Please design the foot of a small bench-top gantry's stand. Each stand has a left and a right one, so we need 40 a year.

Measure from the front end, which a 1.5 mm cap closes. An upright, 54 mm square, stands on top with its centre at 198.5 mm. At the back a cross tube, 54 wide and 38.1 high, runs off at a right angle toward the other foot. Its centre line is at 392.5 mm, and it must be flush with the foot above and below. A rubber pad of 20 mm sticks underneath at 23.5 mm.

The left foot also carries a button box. It needs two M4 threads from above, 30 mm apart across the foot, 23 mm from the front end.

The worst load is about 120 N on the front pad, with a hand striking the button box included. The stand is wiped down daily with a mild cleaner.

Daily wiping rules out bare mild steel, and paint would chip, so the foot is 304 tube and stays bare. I take the section of the cross tube, 54 x 38.1 mm with a 1.2 mm wall. The two then meet in a plain 45° mitre, flush all round.

The load is small for this section: 120 N × 175 mm from pad to upright, over 2,720 mm³, gives 7.7 MPa.

A 1.2 mm wall holds fewer than two turns of an M4 thread. The button box therefore gets two 6 mm holes for blind rivet nuts.

The mitre makes the foot handed, but turning it over gives the other hand. I drill the holes in one wall only. On the left foot that wall lies on top. On the right one it faces the bench, where the holes sit either side of the pad and stay empty. The same two saw cuts and one drill jig serve both feet.

CAD program (OpenSCAD, mm):

```openscad
// Foot, drawn as the right one lies, with its holes underneath; turned over, it is the left one. x runs back from the tube's front end, and z = 0 is at half its height.

$fn = 96;

TUBE = 53.975;  // width of every tube, 2 1/8 inch
FOOT_H = 38.1;  // height of feet and cross tube
WALL = 1.2;
TUBE_R = 2.5;
FOOT_FRONT = 200;  // from the upright's centre to the cap's front face
FOOT_BACK = 194;  // and to the cross tube's centre
CAP_T = 1.52;
FOOT_L = FOOT_FRONT - CAP_T + FOOT_BACK;
STOP_HOUSING_Y = -167.5;
STOP_SCREWS = [[-15, -8], [15, -8]];
RIVET_HOLE = 6;
RIVET_HOLES = [for (p = STOP_SCREWS) [STOP_HOUSING_Y + p[1] + FOOT_FRONT - CAP_T, p[0]]];  // in the foot's lower wall as drawn, which lies on top in the left one
eps = 0.01;

module rounded_rectangle(width, height, r) {
    offset(r = r)
        square([width - 2 * r, height - 2 * r], center = true);
}

module tube_section(height) {
    difference() {
        rounded_rectangle(TUBE, height, TUBE_R);
        rounded_rectangle(TUBE - 2 * WALL, height - 2 * WALL, TUBE_R - WALL);
    }
}

module foot() {
    difference() {
        rotate([90, 0, 90])
            linear_extrude(height = FOOT_L + TUBE)
                tube_section(FOOT_H);

        // mitre to the cross tube
        translate([FOOT_L, 0, 0])
            rotate([0, 0, 45])
                translate([0, -2 * TUBE, -FOOT_H])
                    cube([2 * TUBE, 4 * TUBE, 2 * FOOT_H]);

        for (p = RIVET_HOLES)
            translate([p[0], p[1], -FOOT_H / 2 - eps])
                cylinder(h = 2 * WALL + eps, d = RIVET_HOLE);
    }
}

foot();
```
